The arm carries a curved robot door from a hub on the body's upright axis. Heights are from the hub's shoulder, on which the arm lies.

- Hub: 39.96 mm spigot, 4 mm high; four M4 screws on a 25.5 mm radius, at 45° to the arm.
- Door: its flat seats lie 168 mm from the axis. Its M4 screws come from outside, 55 mm either side of the centreline, 11 and 27 mm below the shoulder.
- A 10 mm square lock bolt at radius 140 bears on the arm's edge, 25° off the centreline.
- Rubber stops, up to 28 mm below the shoulder, meet the arm's corners 65 mm off the centreline and 164 mm out.
- Proximity switches look up from 37 mm below the shoulder, 166 mm out.
- A shelf hangs 10 mm above the shoulder.
- Load: 200 N sideways on the locked door, 150 mm above the arm.

Two faces at right angles are needed, one on the hub and one behind the door, so the arm is a single bend in 4 mm steel S235, zinced. The leg hangs 36 mm below the shoulder, which brings its edge 1 mm over the switches and into the path of the stops. It is steel for the inductive switches' sake too, and is tapped M4, so the door screws on from outside with no nuts to hold.

The arm widens from the hub to 130 mm at the door. Between radius 122 and about 154 mm its edges run exactly radially, so the bolt meets a square edge and is not pushed aside.

The 200 N pull, 150 mm up, twists the arm with 30 N m. Where it leaves the hub it is about 80 mm wide, and the stress is roughly 30,000 / (80 × 16 / 3) = 70 MPa.

CAD program (CadQuery, mm):

```python
"""Door arm."""

import math
import cadquery as cq


def mirrored(*spots):
    return [(side * x, *rest) for x, *rest in spots for side in (-1, 1)]


M4_CLEAR = 4.5
FAR = 400  # reach of cuts that go right through
DOOR_FOOT = 517
ARM_REACH, ARM_WIDE, ARM_T, ARM_Z = 164, 130, 4, 553
ARM_FAN, ARM_WAIST = 25, 122  # outside this radius the arm's edges run radially, square to the lock's bolt
DOOR_SCREWS = mirrored((55, 526), (55, 542))
HUB_D = 62
HUB_SPIGOT = 40
HUB_SCREW_R = 25.5
ARM_PATH = [(-HUB_D / 2 - 2, 0), (ARM_REACH, 0), (ARM_REACH, DOOR_FOOT - ARM_Z)]

# Sheet bent along a path in x and z; the inside radius is one thickness
outside = [(ARM_REACH + ARM_T, DOOR_FOOT - ARM_Z), (ARM_REACH + ARM_T, ARM_T), (ARM_PATH[0][0], ARM_T)]
sheet = (
    cq.Workplane("XZ")
    .polyline(ARM_PATH + outside)
    .close()
    .extrude(ARM_WIDE / 2, both=True)
    .edges(cq.selectors.NearestToPointSelector((ARM_REACH, 0, 0)))
    .fillet(ARM_T)
    .edges(cq.selectors.NearestToPointSelector((ARM_REACH + ARM_T, 0, ARM_T)))
    .fillet(2 * ARM_T)
)

fan = math.radians(ARM_FAN)
side = [
    (ARM_PATH[0][0] + 1, -HUB_D / 2),
    (ARM_WAIST * math.cos(fan), -ARM_WAIST * math.sin(fan)),
    (ARM_WIDE / 2 / math.tan(fan), -ARM_WIDE / 2),
    (FAR, -ARM_WIDE / 2),
]
plan = (
    cq.Workplane("XY")
    .polyline(side + [(x, -y) for x, y in side[::-1]])
    .close()
    .extrude(FAR, both=True)
    .edges("|Z")
    .edges("<X")
    .fillet(20)
)

door_holes = (
    cq.Workplane("YZ", origin=(ARM_REACH, 0, 0))
    .pushPoints([(y, z - ARM_Z) for y, z in DOOR_SCREWS])
    .circle(4 / 2)
    .extrude(10, both=True)
)

hub_holes = (
    cq.Workplane("XY")
    .circle((HUB_SPIGOT + 0.3) / 2)
    .polarArray(HUB_SCREW_R, 45, 360, 4)
    .circle(M4_CLEAR / 2)
    .extrude(FAR, both=True)
)

result = sheet.intersect(plan).cut(hub_holes).cut(door_holes)
```
